Soft feet are wanted for a spraying drone's landing skids: one at each end of two skids, so 8,000 a year.

The skid is a 20 mm aluminium tube. From its cut end, the datum, a leg fitting begins 160 mm inboard. This fitting is 26 mm across and hangs at the same height as the tube; it must not touch level ground. A plug in the tube's end has a 19 mm head that stands 5 mm out, and the foot should protect that edge too.

In a hard landing each foot takes 123 N, and it should soften the knock. It has to stay on by itself when the drone slides over stubble, yet pull off by hand when worn. Expect mud, water, sun and pesticide.

A plain thick sleeve does all of this, provided that its foam is closed-cell and black: open cells would soak up water and pesticide, and the black shields it from the sun. Whether the chosen grade stands the pesticides is to be tried on samples. The bore is 19 mm on a 20 mm tube, so the foam grips by its own stretch and still pulls off by hand.

The outside is 46 mm. That puts the tube's axis 23 mm up, while the leg fitting reaches only 13 mm below it, which leaves 10 mm for the foam to sink before anything hard touches. The wall is 13.5 mm. How far it sinks under 123 N is to be tried on samples.

I make it 157 mm long. Pushed on until it is flush with the plug's head, it covers that edge and ends 8 mm short of the fitting. The length spreads the load and gives plenty of grip against being dragged off.

It is foamed round a mandrel in a mould that parts along its axis. The outer edges are rounded 3 mm, because a sharp foam edge tears first on stubble.

The part in OpenSCAD (millimetres):

```openscad
// Foam sleeve. It runs along Z from its inboard end at z = 0; the tube's cut end, the datum, is at z = 152.

$fn = 96;

FOAM_D = 46;
FOAM_BORE = 19;
FOAM_L = 157;
FOAM_EDGE = 3;

module foam_sleeve() {
    rotate_extrude()
        union() {
            // outer wall, its two outside corners rounded
            intersection() {
                translate([FOAM_BORE / 2, 0])
                    square([(FOAM_D - FOAM_BORE) / 2, FOAM_L]);
                offset(r = FOAM_EDGE)
                    offset(delta = -FOAM_EDGE)
                        translate([0, 0])
                            square([FOAM_D / 2, FOAM_L]);
            }
        }
}

foam_sleeve();
```
